Design the sheet from which a servo motor's stator core is stacked, 30 mm long.

- Frame: aluminium, bore 74 mm, shrunk round the stack and carrying 3.82 N·m of reaction.
- Rotor: 36.5 mm across, eight magnet poles, up to 4500 rpm, so the field alternates at up to 300 Hz. Running gap about 0.5 mm.
- Winding: twelve coils, one to a tooth, each of 70 turns of 0.53 mm wire. Insulation takes 1.2 mm between a tooth's flank and the copper, 1.5 mm behind its tip and 1.2 mm at the slot's back.
- The winding needle needs a way 1.6 mm wide into each slot and between neighbouring coils.
- The sheets must be joined into a stack before winding.
- Sixty sheets a motor, for 12,000 motors: 720,000 a year.

With 720,000 sheets a year, a progressive die is the only sensible tool. M400-50A at 0.5 mm keeps eddy losses moderate at 300 Hz and is a stock grade.

The outside is 74.1 mm, 0.1 mm over the frame's bore, for the shrink fit. The 37.5 mm bore gives the 0.5 mm gap.

Teeth are 5.6 mm wide. A tooth's flux splits both ways into the yoke, which therefore needs about half that width; it has 2.9 mm at its thinnest, behind the middle of a slot.

The slot mouth is 2.2 mm, leaving the needle 0.3 mm on each side. Beside each tooth there is about 24 mm² for 15.4 mm² of copper. That is a tight 64 %, so the wire must be laid in neat layers.

Four 1 mm deep notches in the rim take the stack's welds. They stand behind teeth, where the yoke is thickest.

The part in build123d (millimetres):

```python
"""Lamination."""

from math import cos, radians, sin
from build123d import *

BORE = 74
LAMINATION_T = 0.5
TEETH = 12
STATOR_BORE, SHRINK_FIT, WELD_NOTCH, WELDS = 37.5, 0.1, 2, 4
TOOTH_W, TIP_X, YOKE_X, SLOT_MOUTH, SLOT_R, TOOTH_ANGLE = 5.6, 19.8, 33, 2.2, 0.3, 75
HALF_PITCH = 180 / TEETH


def slot_outline():
    """One slot, about +x, from inside the bore round to the other side."""
    def beside_tooth(x, y):
        p = Vector(x, -y).rotate(Axis.Z, HALF_PITCH)
        return p.X, p.Y

    mouth, inside = SLOT_MOUTH / 2, STATOR_BORE / 2 - 1
    tip = (TIP_X - mouth * sin(radians(HALF_PITCH))) / cos(radians(HALF_PITCH))
    side = [(inside, mouth), (tip, mouth), beside_tooth(TIP_X, TOOTH_W / 2), beside_tooth(YOKE_X, TOOTH_W / 2)]
    return [*side, (YOKE_X / cos(radians(HALF_PITCH)), 0), *[(x, -y) for x, y in side[::-1]]]


with BuildSketch() as slot:
    Polygon(*slot_outline()[::-1], align=None)
    fillet(slot.vertices(), SLOT_R)
with BuildPart() as part:
    with BuildSketch():
        Circle((BORE + SHRINK_FIT) / 2)
        Circle(STATOR_BORE / 2, mode=Mode.SUBTRACT)
        with PolarLocations(0, TEETH, TOOTH_ANGLE + HALF_PITCH):
            add(slot.sketch, mode=Mode.SUBTRACT)
        with PolarLocations(BORE / 2, WELDS, TOOTH_ANGLE):
            Circle(WELD_NOTCH / 2, mode=Mode.SUBTRACT)
    extrude(amount=LAMINATION_T)

result = part.part
```
